The dustbin of a robot vacuum has a top that swings open for emptying, and the joint must hold 4,000 Pa of suction when shut. Seen from above, with x to the right and y forward from the robot's centre, the body's rim is 1.8 mm wide. Its outside lies at x = ±99.3 and y = −78.8, stepping in to y = −70.3 left of x = −37.8. In front the seal has a flat ledge from y = −4 to −0.5.

Two walls, 1.6 mm thick at the rim and centred on x = −33.2 and 75.2, run from the rear wall to y = −63 and part clean air from dusty. A third wall joins their front ends. Clean air passes over it into the channel, so it has a foam strip of its own, 2 mm thick, on its front face; the strip's upper edge lies 0.55 mm below the rim. The top's matching edges stop 1.0 mm above the rim. They are 1.7 mm wide at the sides and rear, 1.4 mm over the two walls and 1.3 mm in front. Dust and daily opening are normal. Annual need: 30,000.

One piece has to seal the rim and also keep dust out of the clean channel at its rear and sides; in front the strip does that. I cut it from 1.5 mm foam sheet on a steel-rule die. The shut joint leaves 1.0 mm, so the foam is squeezed by a third, which takes up some unevenness in two moulded edges.

The ring is 1.85 mm wide, about as wide as the rim that carries it. It follows the step at the left rear, and crosses in front on the ledge, between y = −2 and −3.85. Two webs, 1.8 mm wide, lie on the channel's side walls and join the ring at the rear. Cut in one with it, they leave no butt joint there where dusty air could slip past. Their front ends reach 1.4 mm beyond the walls, over the strip. The shut top presses them down by 0.5 mm, which leaves 0.05 mm for the foam's bulge to close, so these two corners are the first place to look for dust. The price is a thin, floppy ring that needs care when it is bonded down.

The model, in FreeCAD:

```python
"""Bin gasket. It lies on the body's rim, and on the side walls of its channel."""

import math
import FreeCAD as App
import Part
from FreeCAD import Vector

SEAL_T = 1.5
BIN_X, BIN_REAR = 99.5, -79
BIN_STEP = (-38, -70.5)
BIN_SKIRT_FRONT = -2
BIN_WINDOW = (-32, 74, 25, 56)  # x0, x1, z0, z1
PASSAGE_REAR = -61.6


def outline(*corners):
    """A face with square corners; a third number rounds that corner."""
    points = [Vector(corner[0], corner[1], 0) for corner in corners]
    bends = []
    for i, corner in enumerate(corners):
        point = points[i]
        radius = corner[2] if len(corner) > 2 else 0
        back = (points[i - 1] - point).normalize()
        ahead = (points[(i + 1) % len(points)] - point).normalize()
        middle = point + (back + ahead) * (radius * (1 - math.sqrt(0.5)))
        bends.append((point + back * radius, middle, point + ahead * radius, radius))
    edges = []
    for i, (start, middle, end, radius) in enumerate(bends):
        edges.append(Part.LineSegment(bends[i - 1][2], start).toShape())
        if radius:
            edges.append(Part.Arc(start, middle, end).toShape())
    return Part.Face(Part.Wire(edges))


def skirt_plan(inset, front_inset):
    step_x, step_y = BIN_STEP[0] + inset, BIN_STEP[1] + inset
    x, rear, front = BIN_X - inset, BIN_REAR + inset, BIN_SKIRT_FRONT - front_inset
    return outline((-x, step_y, 5 - inset), (step_x, step_y), (step_x, rear, 3.2 - inset), (x, rear, 5 - inset), (x, front), (-x, front))


up = Vector(0, 0, SEAL_T)
gasket = skirt_plan(0.25, 0).extrude(up).cut(skirt_plan(2.1, 1.85).extrude(up))

webs = [Part.makeBox(1.8, PASSAGE_REAR - (BIN_REAR + 1), SEAL_T, Vector(x - 0.9, BIN_REAR + 1, 0))
        for x in (BIN_WINDOW[0] - 1.1, BIN_WINDOW[1] + 1.1)]
gasket = gasket.multiFuse(webs).removeSplitter()

result = gasket
Part.show(result)
```
